- Sits in the output of a rover's joint drive. It centres the next link and holds the tube that guides cables through the joint.
- Datum: the output's face.
- The output is bearing steel, with a recess 60 mm across and 2 mm deep for the collar.
- The next link is aluminium with a 60 mm bore, and lies on the face. Screws carry its torque.
- The titanium tube is 19 mm outside, is held by the collar, and ends 3 mm above the face. It turns an encoder ring near its far end, 170 mm below the face, so it must stay true.
- Temperature: −170 to +120 °C.
- Twelve a year.

I bond the collar into the steel output, and this bond decides the material. From room temperature to −170 °C, aluminium would shrink about 0.12 mm more than the 60 mm recess and strain the adhesive. Stainless 420 expands nearly like bearing steel and resists corrosion before launch.

The collar is a plain turned ring, 5 mm high: 2 mm fill the recess and 3 mm stand up to centre the link. One outside diameter of 59.96 mm serves both, so both are concentric from a single cut. The bore is 19.05 mm, which leaves a thin film of adhesive round the tube. So short a bore doesn't keep the tube true by itself: the play of 0.05 mm over 4.5 mm of straight bore would let the encoder ring, 170 mm away, stray by about 1.9 mm. A jig must therefore hold the tube centred and in line with the collar until the adhesive has set.

Small chamfers lead the collar and link together.

In deep cold the aluminium link closes on the collar by about 0.1 mm. That puts at most some 130 MPa into the link, which a strong alloy bears.

The part in CadQuery (millimetres):

```python
"""Large collar."""

import cadquery as cq

LEAD_IN = 0.5
CABLE_TUBE = 19
BOND = 0.05
SLIP = 0.04
COLLAR = 60

# carries the cable tube and centres the next link
collar = (
    cq.Workplane("XY", origin=(0, 0, -2))
    .circle((COLLAR - SLIP) / 2)
    .circle((CABLE_TUBE + BOND) / 2)
    .extrude(5)
    .faces(">Z").edges().chamfer(LEAD_IN)
    .faces("<Z").edges(cq.selectors.RadiusNthSelector(-1)).chamfer(LEAD_IN)
)

result = collar
```
